A short terminal strip with fuses and a relay has to stand off the right side plate of a circuit breaker's frame, facing the operator. Two of these parts hold it.

The side plate's inner face is at x = 306. The strip sits on a 35 x 7.5 mm hat rail that runs vertically. The rail's back is 27 mm wide, centred on x = 248, and lies on the plane y = 172, with y running toward the operator. One M5 screw, 8 mm long, passes through the 1 mm rail at z = 407.5 and another at z = 532.5.

The strip weighs only 0.3 kg. The real load is a screwdriver: allow 100 N toward -y, all on one support. The rail is also earthed through these supports.

The coils of a closing spring work below z = 385 and a switch begins at z = 548, so keep between them. Indoor air. 1,000 pieces a year.

Each support is a small cantilever that reaches 58 mm from the side plate to the rail's screw. A flat piece of 6 mm S235 does it: laser-cut, tapped M5, welded to the side plate by its square end and powder-coated with the frame.

The screwdriver decides the thickness. 100 N x 58 mm on a section of 25 x 6 mm (150 mm³) gives 39 MPa, so the strip stays firm while a wire is clamped. The 6 mm also hold 7.5 turns of M5 thread, so no nut is needed behind. Screw and weld carry the earth connection to the frame, so the thread is plugged while the frame is coated: powder in it would insulate the screw and jam it.

The lug is 25 mm wide and runs 12.5 mm past the screw, which backs the rail over 26 of its 27 mm. At the two heights it covers z = 395 to 420 and 520 to 545. That leaves 10 mm above the coils and 3 mm below the switch. The free corners are rounded to 4 mm.

The part in FreeCAD (millimetres):

```python
"""Rail lug.

The origin is the middle of the screw's hole, on the face that touches the rail.
x runs to the side plate, y up and z away from the operator.
"""

import FreeCAD as App
import Part
from FreeCAD import Vector

ORIGIN = (0, 0)
FRAME_X = 310
SHEET = 4
INNER_X = FRAME_X - SHEET
RAIL_X = 248
RAIL_LUG = (25, 6)


width, t = RAIL_LUG
half, reach = width / 2, INNER_X - RAIL_X
lug = Part.makeBox(half + reach, width, t, Vector(-half, -half, 0))
corners = [
    e for e in lug.Edges
    if abs(e.CenterOfMass.x + half) < 0.01 and abs(e.CenterOfMass.z - t / 2) < 0.01
]
lug = lug.makeFillet(4, corners)
lug = lug.cut(Part.makeCylinder(5 / 2, t + 2, Vector(*ORIGIN, -1)))

result = lug
Part.show(result)
```
